- What it does: closes the opening through which a motor is plugged in, in the wall of a pressurised hood on a robot's elbow.
- The opening is 96 × 150 mm. Its centre is the datum.
- Behind the wall is a frame with eight M6 threads, at (±58, ±85), (±58, 0) and (0, ±85).
- A rubber gasket, 2.5 mm thick when squeezed, lies between wall and hatch.
- The flat field on the wall is 145 × 205 mm.
- Inside pressure is about 50 Pa above the hall. Leakage must stay small, because pressure loss stops the robot.
- Solvent vapour and dust outside. Fitters handle it with gloves.
- The hatch must be earthed. It lies on rubber, so only its screws can do that.
- 60 a year.

The pressure is no load: 50 Pa on 96 × 150 mm is 0.7 N. The plate only has to squeeze the gasket evenly between screws, which are at most 85 mm apart.

A flat 3 mm plate of 5052 does that and needs no stiffening folds. It is cut by laser, tumbled to break the edges for the fitter's gloves, and painted. On the outer face, a spot of Ø12 round each of the two holes at (±58, 0) is masked and stays bare, and so do the frame's threads. There the Ø10 screw heads touch metal and earth the hatch; painted all over, it could take up a charge and spark in the solvent vapour.

The plate is 136 × 190 with 10 mm corners. That gives the gasket a 20 mm band all round the opening, with the screws in its middle, 10 mm from the edge. The eight holes are Ø7, so the M6 screws still find their threads when the hatch sits a little off centre.

The model, in CadQuery:

```python
"""Hatch."""

import cadquery as cq


def corners(x, y, about=(0, 0)):
    return [(about[0] + i * x, about[1] + j * y) for i, j in ((1, -1), (1, 1), (-1, 1), (-1, -1))]


SHEET_T = 3
HATCH_OPENING = (2 * 48, 2 * 75)
HATCH_RIM = 20
HATCH_TAPS = corners(58, 85) + [(-58, 0), (58, 0), (0, -85), (0, 85)]

thickness = SHEET_T
spots = HATCH_TAPS
d = 7

plate = (
    cq.Workplane("XY")
    .rect(HATCH_OPENING[0] + 2 * HATCH_RIM, HATCH_OPENING[1] + 2 * HATCH_RIM)
    .extrude(thickness)
    .edges("|Z")
    .fillet(10)
    .faces(">Z")
    .workplane(origin=(0, 0, thickness))
    .pushPoints(spots)
    .hole(d)
)

result = plate
```
